This part holds a robot arm on top of its cabinet. Take the arm's vertical axis and the part's top face as datum.

- Above: a 2 mm cabinet skin, then the arm's foot, 149 mm across. Four M8 screws on a 132 mm circle, at 0, 90, 180 and 270 degrees, reach 11 mm below the datum face. Two 6 mm dowels at radius 62, at 45 and 225 degrees, go 9 mm deep and stay in this part.
- Below: two 30 mm square tubes along x, centred at y ±85, with clearance holes for M8 at x ±140.
- The skin is held by M4 screws at x ±158, y 110.
- Cables rise along the axis and need 50 mm clear.

The arm tilts the part with 108 N m, and with up to 150 as it speeds up or brakes; it twists it with up to 150 too. We build 60 robots a year.

The threads set the thickness. The foot's screws reach 11 mm deep, so a 12 mm plate gives M8 nearly 1.4 diameters of thread in 6061-T6, with no inserts. The load is mild: a tilt of 150 N m is 1136 N on one foot screw, and 882 N on each tube.

The outline, 340 x 244 mm, reaches 12 mm past the skin's screws and spans both tubes. It is laser-cut with 10 mm corners, together with a 60 mm hole in the middle; a 2 mm grommet there leaves 56 mm for the cables.

Threads and dowel holes are made in one jig, because the dowels fix where the arm points. The dowel holes are blind, 9.5 mm deep, so a dowel cannot be driven through. The M8 holes for the tubes are tapped too: their screws come from below, through the tube wall, and need no nut under the skin.

The part in build123d (millimetres):

```python
"""Arm plate. Under the skin, about the first axis; its top is z = 0"""

from build123d import *

CAB_TOP = 682
TOP_SCREW = (158, 110)
PLATE_L, PLATE_W, PLATE_T, PLATE_BOLT, PLATE_HOLE = 340, 244, 12, (140, 85), 60
FOOT_CIRCLE = 132
DOWEL_R = 62


def outline(corners, plane=Plane.XY):
    """A face through corners (x, y); a third number rounds that corner, or chamfers it if negative."""
    if sum(a[0] * b[1] - a[1] * b[0] for a, b in zip(corners, [*corners[1:], corners[0]])) < 0:
        corners = corners[::-1]
    with BuildSketch(plane) as sketch:
        Polygon(*[c[:2] for c in corners], align=None)
        for x, y, size in (c for c in corners if len(c) == 3):
            corner = sketch.vertices().sort_by_distance((x, y, 0))[0]
            fillet(corner, size) if size > 0 else chamfer(corner, -size)
    return sketch.sketch


def turned(*corners, mode=Mode.ADD):
    """Revolves a half section, given as (diameter, z), about Z."""
    revolve(outline([(c[0] / 2, *c[1:]) for c in corners], Plane.XZ), Axis.Z, mode=mode)


def drill(places, d, depth, sink=0, sunk=0, point=False):
    """Holes into -z of each place; sink is a countersink's diameter, which lies sunk below the surface."""
    mouth = [(sink + 2 * (sunk + 0.5), 0.5), (d, -sunk - (sink - d) / 2)] if sink else [(d, 0.5)]
    with BuildPart(mode=Mode.PRIVATE) as tool:
        turned((0, 0.5), *mouth, (d, -depth), (0, -depth - 0.3 * d * point))
    with Locations(*places):
        add(tool.part, mode=Mode.SUBTRACT)


def circle(d, count, z, start=0, under=False):
    return [Rot(0, 0, start + 360 * k / count) * Pos(d / 2, 0, z) * Rot(180 * under, 0, 0) for k in range(count)]


def grid(at, dx, dy):
    return [at * Pos(x, y, 0) for x in sorted({-dx / 2, dx / 2}) for y in sorted({-dy / 2, dy / 2})]


SIDES = (-1, 1)
TOP_SCREWS = [Pos(s * TOP_SCREW[0], TOP_SCREW[1], CAB_TOP) for s in SIDES]
FOOT_BOLTS, FOOT_DOWELS = circle(FOOT_CIRCLE, 4, 0), circle(2 * DOWEL_R, 2, 0, 45)

with BuildPart() as p:
    with BuildSketch():
        RectangleRounded(PLATE_L, PLATE_W, 10)
    extrude(amount=-PLATE_T)
    drill([Pos(0, 0, 0)], PLATE_HOLE, PLATE_T + 1)
    drill(FOOT_BOLTS + grid(Pos(0, 0, 0), 2 * PLATE_BOLT[0], 2 * PLATE_BOLT[1]), 8, PLATE_T + 1)
    drill(FOOT_DOWELS, 6, 9.5, point=True)
    drill([Pos(0, 0, -CAB_TOP) * at for at in TOP_SCREWS], 4, PLATE_T + 1)

result = p.part
```
